A generator's rotor is heavy on one side by about 700 g mm, because of its keys and empty keyways. Four equal weights put that right.
- Each goes into a hole of 8 mm in a sintered iron hub 31 mm long, two at each end of the rotor.
- The holes lie at radius 30.5 mm, about 30° either side of the point opposite the heavy side.
- No weight may stand out of the hub's end face or work loose at 1,000 rpm and 110 °C.
- What remains should stay well under 400 g mm.
- Needed: 6,000 a year.

The hole sets the diameter, so only length is left to set the mass. Each weight acts with 30.5 × cos 30° = 26.4 mm of lever, so four of them need 700 / (4 × 26.4) = 6.6 g each. In steel, at 8 mm, that is a slug 17 mm long, which sinks flush into the 31 mm hub.

It is cropped from C10C wire, squared and chamfered in one blow, then knurled and zinc plated. The knurl measures 8.1 mm, 0.1 over the hole, so it bites into the iron as the slug is pressed in and needs neither thread nor glue. Spinning pushes the slug against the side of its hole, not out of it. Both ends taper by 0.5 mm over 1.5 mm, so it starts straight whichever way round it is picked up.

CAD program (FreeCAD, mm):

```python
"""Balance weight. A knurled slug, pressed flush into a hub's lightening hole."""

import FreeCAD as App
import Part
from FreeCAD import Vector

LEAD_IN, LEAD_IN_L = 0.5, 1.5  # the taper at both ends: off the radius, and along the slug
HUB_HOLE_D = 8
WEIGHT_D, WEIGHT_L = HUB_HOLE_D + 0.1, 17  # over the knurl; two in each end hub make up for the empty keyways


def profile(*corners):
    """A closed outline through (u, v)."""
    points = [Vector(u, 0, v) for u, v in corners]
    return Part.Face(Part.makePolygon(points + points[:1]))


def lead_in(radius, start, side, stock):
    """The taper from an end face at start toward the slug's middle, which lies on that side. Stock is extra on the radius, here none."""
    return [(radius - LEAD_IN, start), (radius + stock, start + side * LEAD_IN_L * (1 + stock / LEAD_IN))][::side]


def weight_outline():
    end = WEIGHT_L / 2
    return [(0, -end), *lead_in(WEIGHT_D / 2, -end, 1, 0), *lead_in(WEIGHT_D / 2, end, -1, 0), (0, end)]


weight = profile(*weight_outline()).revolve(Vector(0, 0, 0), Vector(0, 0, 1), 360)

result = weight
Part.show(result)
```
